The bottom of a bench instrument carries it on four feet, ties its walls together and lets in cooling air. Datum in mm: x from the cabinet's left edge, y back from its front face, z up from this part's underside.

- Total load 60 kg, on M8 feet at x 58 and 445, y 40 and 350.
- Front plate, back face at y 12: M4 screws at x 160, 270, 380, z 15, and x 90, 425, z 11.
- Rear cover, inner face at y 383.5: M4 threads at x 160, 270, 380, z 15.
- M4 threads for the left wall at x 19, y 60, 200, 340, and for a divider at x 60, 250, 460, y 272.5.
- M4 clearance for the right wall at x 502, y 60, 200, 340, and for two skids at x 111.5, 407.5, y 55, 335. Skids are 65 wide.
- M4 earth studs at (455, 310) and (350, 335).
- Air for two fans of 37 cm² each; no finger access.
- 1,200 a year.

The part is a plate with two upright faces to bolt to, so I cut it from 2 mm steel by laser and bend up a leg at the front and at the rear. The legs are 26 mm high. They reach the screws at z 15 and stiffen the plate between the feet.

An M8 thread cut in 2 mm of sheet would have less than two turns, so the feet get 10.5 mm holes for weld nuts. The M4 threads would have less than three, so they get 5.4 mm holes for clinch nuts.

Air enters through 22 slots of 80 × 5 mm. Together they open 87 cm², more than the fans' 74 cm², and 5 mm keeps fingers out. They lie between x 182 and 338, clear of the skids, whose inner edges are at 144 and 375. The earth studs have 4 mm holes of their own, so neither earth wire has to share a structural screw. Zinc plating keeps the steel conductive and protects it from drips.

CAD program (CadQuery, mm):

```python
"""Floor."""

import math
import cadquery as cq

WIDTH = 535
DEPTH = 385
UNDERSIDE = 24
RIGHT_R = 22
PLATE = 12
SHEET = 1.5
FLOOR_T = 2
BACK = DEPTH - SHEET
LIP_HOLE = 12.5
DIVIDER_Y = 260
FEET = [(x, y) for x in (58, 445) for y in (40, 350)]
SKID_X = (111.5, 407.5)
SKID_Y = 195
SKID_HOLES = (-140, 140)
BOTTOM_SCREWS = (60, 200, 340)
FLOOR_SCREWS, FLOOR_SCREW_Z = (160, 270, 380), 39
LEFT_FOOT_X = 19
RIGHT_FOOT_X = 502
DIVIDER_FOOT = (60, 250, 460)
STRIP_POSTS = [(90, 35), (425, 35), (508, 65)]
FLOOR_EARTHS = {"main earth": (455, 310), "floor bond": (350, 335)}
CLEAR = {2.5: 2.9, 3: 3.4, 4: 4.5}
CLINCH_HOLE = 5.4


def flange(y, x0, x1, leg, t):
    """Bends a leg up from the front edge, at y, of a sheet. leg: its outside height."""
    r = t
    s = math.sqrt(0.5)
    return (
        cq.Workplane("YZ", origin=(x0, 0, 0))
        .moveTo(y, 0)
        .threePointArc((y - (r + t) * s, (r + t) * (1 - s)), (y - r - t, r + t))
        .lineTo(y - r - t, leg)
        .lineTo(y - r, leg)
        .lineTo(y - r, r + t)
        .threePointArc((y - r * s, r + t - r * s), (y, t))
        .close()
        .extrude(x1 - x0)
    )


RIGHT_FOOT = [(RIGHT_FOOT_X, y) for y in BOTTOM_SCREWS]
FLOOR_NUTS = [*[(LEFT_FOOT_X, y) for y in BOTTOM_SCREWS], *[(x, DIVIDER_Y + LIP_HOLE) for x in DIVIDER_FOOT]]

front, rear, (x0, x1) = PLATE + 2 * FLOOR_T, BACK - 2 * FLOOR_T, (22, 496)
front_flange = flange(front, x0, x1, 26, FLOOR_T)
rear_flange = front_flange.mirror("XZ", (0, (front + rear) / 2, 0))

part = (
    cq.Workplane("XY")
    .moveTo(5, front)
    .box(WIDTH - RIGHT_R - 5, rear - front, FLOOR_T, centered=False)
    .union(front_flange)
    .union(rear_flange)
)

# DIN 929 M8 weld nuts
part = part.pushPoints(FEET).circle(10.5 / 2).cutBlind(FLOOR_T)
part = part.pushPoints(list(FLOOR_EARTHS.values())).circle(4 / 2).cutBlind(FLOOR_T)
part = (
    part.pushPoints([*RIGHT_FOOT, *[(x, SKID_Y + y) for x in SKID_X for y in SKID_HOLES]])
    .circle(CLEAR[4] / 2)
    .cutBlind(FLOOR_T)
)
# air comes in here
part = (
    part.pushPoints([(185 + 15 * k, y) for k in range(11) for y in (90, 190)])
    .slot2D(80, 5, 90)
    .cutBlind(FLOOR_T)
)
part = part.pushPoints(FLOOR_NUTS).circle(CLINCH_HOLE / 2).cutBlind(FLOOR_T)

floor_screws = [(x, FLOOR_SCREW_Z - UNDERSIDE) for x in FLOOR_SCREWS]
part = (
    part.copyWorkplane(cq.Workplane("XZ", origin=(0, PLATE, 0)))
    .pushPoints(floor_screws + [(x, z - UNDERSIDE) for x, z in STRIP_POSTS[:2]])
    .circle(CLEAR[4] / 2)
    .cutBlind(-FLOOR_T)
)
part = (
    part.copyWorkplane(cq.Workplane("XZ", origin=(0, BACK, 0)))
    .pushPoints(floor_screws)
    .circle(CLINCH_HOLE / 2)
    .cutBlind(FLOOR_T)
)

result = part
```
